Four of these pins carry the two swinging buckets of a centrifuge rotor, so 8,000 are needed a year. Measured from the inner face of the rotor's aluminium 7075-T6 arm, the pin sits in a 14 mm bore 18.5 mm long, with a 1 mm chamfer at its mouth and a 15.5 mm counterbore at its far end; on the other side hangs a 4 mm thick bucket ear, whose round slot end is 20.1 mm across and whose near face floats 0 to 1 mm from the arm, and a tray leaves 9 mm of room. The ear drops on from above, turns 90° on the greased pin in each of 40,000 runs, pulls square to it with 18.7 kN, and must neither bend inward off the pin nor work it loose. The rotor meets water, ethanol and the autoclave at 121 °C.

The ear needs a hard journal and the arm a tight shank, so the pin is turned from stainless 420, hardened and ground.

The journal is 20 mm across and 5.5 mm long, which leaves 1.5 mm beside the 4 mm ear. A 22 mm head, 2 mm thick, keeps the ear from bending inward; the pin ends 7.5 mm from the arm.

Support starts behind the bore's chamfer, up to 4 mm from the ear's middle, and builds up over the next few millimetres, so I take a lever of 6 mm. Bending is then 18.7 kN x 6 mm / 273 mm³ = 411 MPa in the 14.06 mm shank. A 1 mm root radius, which fits inside the chamfer, eases the step; the peak at the root still needs a cycle test.

The seat is 0.06 mm over the bore for 12 mm, to preload it against fatigue, then eases to 0.04 mm over. The end is drilled 11.5 mm, leaving a 1.27 mm wall that is tempered soft, so that it can be flared into the counterbore after pressing.

The arm sets the limit on that fit. With the eye taken as a 24 mm ring, 0.06 mm leaves a lasting hoop tension of about 240 MPa, partly across the plate's thickness; 0.10 mm would leave about 400 MPa. That way 7075-T6 can crack in the wet from about 50 MPa and let a bucket fly. A fit light enough for it, about 0.01 mm, would be lost in the autoclave, where the bore outgrows the pin by about 0.02 mm. So I ask the arm's designer for 7075-T7351, which stands about 300 MPa that way, and no pin may be pressed into a T6 arm. At 0.06 mm the eye has only about 0.6 of the preload that 0.10 mm would give, so the cycle test must take in the arm too.

The model, in build123d:

```python
"""Pivot pin. The shoulder lies at the origin; the hollow end is flared once the pin is pressed home.

The model shows it flared; flare = 0 gives the pin as turned, ready for pressing.
"""

from math import radians, tan
from build123d import *

EDGE = 0.4
PRESS = 0.04
DRILL_POINT = 140
ARM_X = 89.5
PIN_SINK_X = 108
PIN_D = 14
JOURNAL_D, JOURNAL_L, PIN_HEAD_D, PIN_HEAD_T = 20, 5.5, 22, 2
SHANK_L, FLARE_L, FLARE, HOLLOW_D, HOLLOW_L = PIN_SINK_X - ARM_X, 2.5, 0.8, 11.5, 3
PIN_ROOT_R = 1
PIN_SEAT_D, PIN_SEAT_L = PIN_D + 0.06, 12  # preloads the arm's eye against fatigue, and eases off toward the end; for a 7075-T7351 arm only


def point_length(d):
    return d / 2 / tan(radians(DRILL_POINT / 2))


def rims(part, *places):
    """The round edges about the Z axis at each (diameter, height)."""
    return [e for e in part.edges().filter_by(GeomType.CIRCLE) for d, z in places
            if abs(2 * e.radius - d) < 0.01 and (e.arc_center - Vector(0, 0, z)).length < 0.01]


flare = FLARE

shank, end, back = (PIN_D + PRESS) / 2, SHANK_L + FLARE_L, -JOURNAL_L - PIN_HEAD_T
with BuildPart() as pin:
    with BuildSketch(Plane.XZ):
        Polygon((0, back), (PIN_HEAD_D / 2, back), (PIN_HEAD_D / 2, -JOURNAL_L), (JOURNAL_D / 2, -JOURNAL_L),
                (JOURNAL_D / 2, 0), (PIN_SEAT_D / 2, 0), (PIN_SEAT_D / 2, PIN_SEAT_L), (shank, SHANK_L), (shank + flare - EDGE, end),
                (HOLLOW_D / 2 + flare, end), (HOLLOW_D / 2, SHANK_L), (HOLLOW_D / 2, end - HOLLOW_L),
                (0, end - HOLLOW_L - point_length(HOLLOW_D)), align=None)
    revolve()
    chamfer(rims(pin, (PIN_HEAD_D, back), (PIN_HEAD_D, -JOURNAL_L)), EDGE)
    fillet(rims(pin, (PIN_SEAT_D, 0)), PIN_ROOT_R)

result = pin.part
```
